On the belly of a quiz toy sits a button that starts a recording. You design the button; shell and board are settled.

Take the seat plane inside the shell as zero, outward positive. The shell's opening is 12.3 mm wide and 11.3 mm high with 4.15 mm corners, and the sloping belly passes its middle at about +4. Behind the seat, on both sides, channels 5.3 mm high run back almost to the board; they reach 7.25 mm from the middle, and are open towards it. The board's face is at -7. On it, at the middle, stands a rubber spring 4.6 mm high with a 4.4 mm top and a 9.6 mm base; it wants 0.2 mm of preload and 1.2 mm of key travel.

The button must not fall out, tilt and jam, or crush the spring under a 50 N thumb. Wet fingers are normal. Yearly need: 100,000.

A shallow cap on two legs answers all of this in one ABS moulding.

The cap is 12 x 11 mm, with 0.15 mm of play in the opening. Its face is tilted 13 degrees to follow the belly and stands 5.5 mm out at the middle. That is about 1.5 mm proud, so it can still be felt when pressed.

The legs are about 2 x 5 mm and slide in the channels. They reach 7.1 mm from the middle, almost 1 mm past the opening's edge, so the seat plane holds the button in. They end at -5.8, 1.2 mm from the board. There they land and take the thumb: 50 N on one leg alone is 5.4 MPa in the leg. At its root only 0.9 mm of it lies under the cap's wall. That makes 11 MPa, and about 20 with the bending that the web helps to carry, half of what ABS yields at.

Between them a 1.1 mm web joins the legs and stiffens the cap. A short crossing rib makes the stem, which ends at -2.6 and gives the spring its 0.2 mm preload.

The model, in FreeCAD:

```python
"""Record button. Its Z points out of the belly from the seat of its legs."""

import math
import FreeCAD as App
import Part
from FreeCAD import Vector

BOTH = (-1, 1)
THIN_WALL = 1.3  # side walls of the cap
PLATE = 1.5  # face of the cap
DRAFT = 0.6
FIT = 0.1  # taken off the legs, and added to the stem's thickness
RECORD_TRAVEL = 1.2
DOME_H = 4.6
DOME_PRELOAD = 0.2
STEM_D = 4.4
RECORD_H = 11
RECORD_FACE_X = -39.5
RECORD_TILT = 13
RECORD_W, RECORD_CORNER, RECORD_SEAT_X, RECORD_WEB_T = 12, 4, -34, 1.1
RECORD_LEG_Y, RECORD_LEG_W, RECORD_LEG_H = 6.1, 2, 5  # the legs slide in two channels that reach back to the board
RECORD_FACE = App.Placement(Vector(0, 0, RECORD_SEAT_X - RECORD_FACE_X), App.Rotation(Vector(1, 0, 0), RECORD_TILT))
MAIN_X = -27


def slope(degrees):
    return math.tan(math.radians(degrees))


def outline(w, h, r, z):
    """A rectangle around the Z axis at height z, with corners of radius r."""
    x, y = w / 2 - r, h / 2 - r
    if not r:
        return Part.makePolygon([Vector(-x, -y, z), Vector(x, -y, z), Vector(x, y, z), Vector(-x, y, z), Vector(-x, -y, z)])
    up = Vector(0, 0, 1)
    return Part.Wire([
        Part.makeLine(Vector(-x, -y - r, z), Vector(x, -y - r, z)),
        Part.makeCircle(r, Vector(x, -y, z), up, 270, 360),
        Part.makeLine(Vector(x + r, -y, z), Vector(x + r, y, z)),
        Part.makeCircle(r, Vector(x, y, z), up, 0, 90),
        Part.makeLine(Vector(x, y + r, z), Vector(-x, y + r, z)),
        Part.makeCircle(r, Vector(-x, y, z), up, 90, 180),
        Part.makeLine(Vector(-x - r, y, z), Vector(-x - r, -y, z)),
        Part.makeCircle(r, Vector(-x, -y, z), up, 180, 270),
    ])


def tray(w, h, r, z0, z1, draft=DRAFT, at=(0, 0)):
    """A block or pocket along Z with round corners, which is w by h at z0 and widens towards z1."""
    grow = abs(z1 - z0) * slope(draft)
    top_r = r + grow if r else 0
    block = Part.makeLoft([outline(w, h, r, z0), outline(w + 2 * grow, h + 2 * grow, top_r, z1)], True, True)
    return block.translated(Vector(*at, 0))


def below_face(shape, depth=0):
    """The part of the shape that lies at least depth below the tilted face."""
    above = Part.makeBox(40, 40, 20, Vector(-20, -20, -depth))
    above.Placement = RECORD_FACE
    return shape.cut(above)


def top_edges(shape):
    return max(shape.Faces, key=lambda f: f.CenterOfMass.z).Edges


height = RECORD_SEAT_X - RECORD_FACE_X
stem_end = RECORD_SEAT_X - MAIN_X + DOME_H - DOME_PRELOAD

# from leg to leg, crossed by the stem that presses the dome
web = tray(2 * RECORD_LEG_Y, RECORD_WEB_T, 0, stem_end + 0.6, height + 3)
web = web.fuse(tray(RECORD_WEB_T + FIT, STEM_D - 0.8, 0, stem_end, height + 3)).removeSplitter()
web = below_face(web, PLATE / 2)
for s in BOTH:
    web = web.cut(Part.makeCylinder((RECORD_W + THIN_WALL) / 2, height + 3, Vector(s * RECORD_W, 0, 0)))

room = tray(RECORD_W - 2 * THIN_WALL, RECORD_H - 2 * THIN_WALL, RECORD_CORNER - THIN_WALL, -1, height + 3, -1)
room = below_face(room, PLATE)
room = room.makeFillet(0.5, top_edges(room))

button = below_face(tray(RECORD_W, RECORD_H, RECORD_CORNER, 0, height + 3, -1))
button = button.makeFillet(1, top_edges(button))
button = button.cut(room)
legs = [tray(RECORD_LEG_W - FIT, RECORD_LEG_H - FIT, 0, RECORD_SEAT_X - MAIN_X + RECORD_TRAVEL, 0, at=(s * RECORD_LEG_Y, 0)) for s in BOTH]
button = button.multiFuse(legs).removeSplitter()
button = button.fuse(web).removeSplitter()

result = button
Part.show(result)
```
